We need the lower front panel of a lab robot, 200 a year: smooth, glossy, wiped with bleach. Heights are from its lower edge, depths forward from its open back.

The housing behind is 480 wide. A hood closes down over the panel's top. The hood's inner sheet ends at height 150.3, with its inner face at depth 13.7. A strip of pile, 3 mm high, runs along that face from 1 mm above the edge. Something on the panel must stand at least 2 mm up behind that edge to stop a lamp's UV light, with the pile pressing on it, and fit between the hood's sides, about 470 mm apart inside. People lift the hood by its lower edge in the middle, so their fingers need room under it.

A 30 mm push button sits at x 158, height 84.2. Four 16 mm posts meet the inner face at (±190, 34.2) and (±120, 106.2); keep it flat there. A steel panel stands 1 mm behind the open back. Total depth at most 25 mm.

Only 200 a year are wanted, so I thermoform the shell from 4 mm ABS on one tool and paint it. An injection mould of this size would be slow to pay back. The wall comes out near 3.2 mm.

The shell is 480 wide, 147 high and 22.5 deep, with 3 degrees of draft and front edges of R12, so the sheet draws without thinning hard at the corners.

A lip on top carries on to 153.5 mm, so it stands 3 mm up behind the hood's edge. It is 13 deep and its front edge is R5, so 1.1 mm stays free between it and the sheet's edge, and the pile strip closes that gap. It is 454 wide, which clears the hood's sides.

For fingers, a shallow round scoop cuts 9.5 mm into the top middle. Its floor is level with the lip's face, so nothing stands between hand and hood.

The posts and the button stay on the flat front. The 30.4 mm button hole is routed after forming.

CAD program (CadQuery, mm):

```python
"""Fascia."""

import math
import cadquery as cq

WIDTH = 480
SKIN_T = 1.2
SHELL_T = 3.2  # wall after forming
DRAFT = 3
FASCIA_H, FASCIA_D = 147, 22.5
FASCIA_LOW_R, FASCIA_TOP_R, FASCIA_EDGE_R = 29, 14, 12
LIP_W, LIP_H, LIP_D, LIP_R = 454, 6.5, 13, 5
SCOOP_R, SCOOP_LOW, SCOOP_DEEP = 196, 117, FASCIA_D - LIP_D
SCOOP_FLOOR_R, SCOOP_RIM_R = 6, 10
BUTTON = (158, 100)  # x of the power button, and its height above the table; the panel's lower edge is KEEL_Z above the table
BUTTON_HOLE = 30.4
FOOT_H = 17
KEEL_Z = FOOT_H - SKIN_T


def cushion(width, y, low_r, top_r, height, edge_r):
    """A drafted island of a formed shell, with its top edge rounded."""
    outline = (
        cq.Sketch()
        .rect(width, y[1] - y[0])
        .vertices("<Y").fillet(low_r)
        .reset()
        .vertices(">Y").fillet(top_r)
        .reset()
    )
    return (
        cq.Workplane("XY", origin=(0, (y[0] + y[1]) / 2, 0))
        .placeSketch(outline)
        .extrude(height, taper=DRAFT)
        .faces(">Z").edges().fillet(edge_r)
    )


def fascia_form(wall=0):
    """The fascia as a solid, its lower edge on y = 0; with a wall, the room inside it."""
    panel = cushion(WIDTH - 2 * wall, (wall, FASCIA_H - wall), FASCIA_LOW_R - wall, FASCIA_TOP_R - wall, FASCIA_D - wall, FASCIA_EDGE_R - wall)
    lip_r = LIP_R + 1.5 - wall
    lip = cushion(LIP_W - 2 * wall, (FASCIA_H - 30, FASCIA_H + LIP_H - wall), lip_r, lip_r, LIP_D - wall, LIP_R - wall)

    floor, rim = FASCIA_D - SCOOP_DEEP - wall, SCOOP_R - SCOOP_DEEP + wall * math.tan(math.radians(22.5))
    rise, beyond = SCOOP_DEEP + 0.05, rim + 2 * SCOOP_DEEP
    section = [(0, floor), (rim, floor), (rim + rise, floor + rise), (beyond, floor + rise), (beyond, floor + 2 * rise), (0, floor + 2 * rise)]
    profile = (
        cq.Sketch()
        .polygon([*section, section[0]])
        .vertices(cq.selectors.NearestToPointSelector((*section[1], 0))).fillet(SCOOP_FLOOR_R + wall)
        .reset()
        .vertices(cq.selectors.NearestToPointSelector((*section[2], 0))).fillet(SCOOP_RIM_R - wall)
        .reset()
    )
    dish = (
        cq.Workplane("XZ", origin=(0, SCOOP_LOW + SCOOP_R, 0))
        .placeSketch(profile)
        .revolve(360, (0, 0, 0), (0, 1, 0))
    )
    return panel.union(lip).cut(dish)


button_hole = (
    cq.Workplane("XY", origin=(BUTTON[0], BUTTON[1] - KEEL_Z, FASCIA_D))
    .circle(BUTTON_HOLE / 2)
    .extrude(-SHELL_T)
)

result = fascia_form().cut(fascia_form(SHELL_T)).cut(button_hole)
```
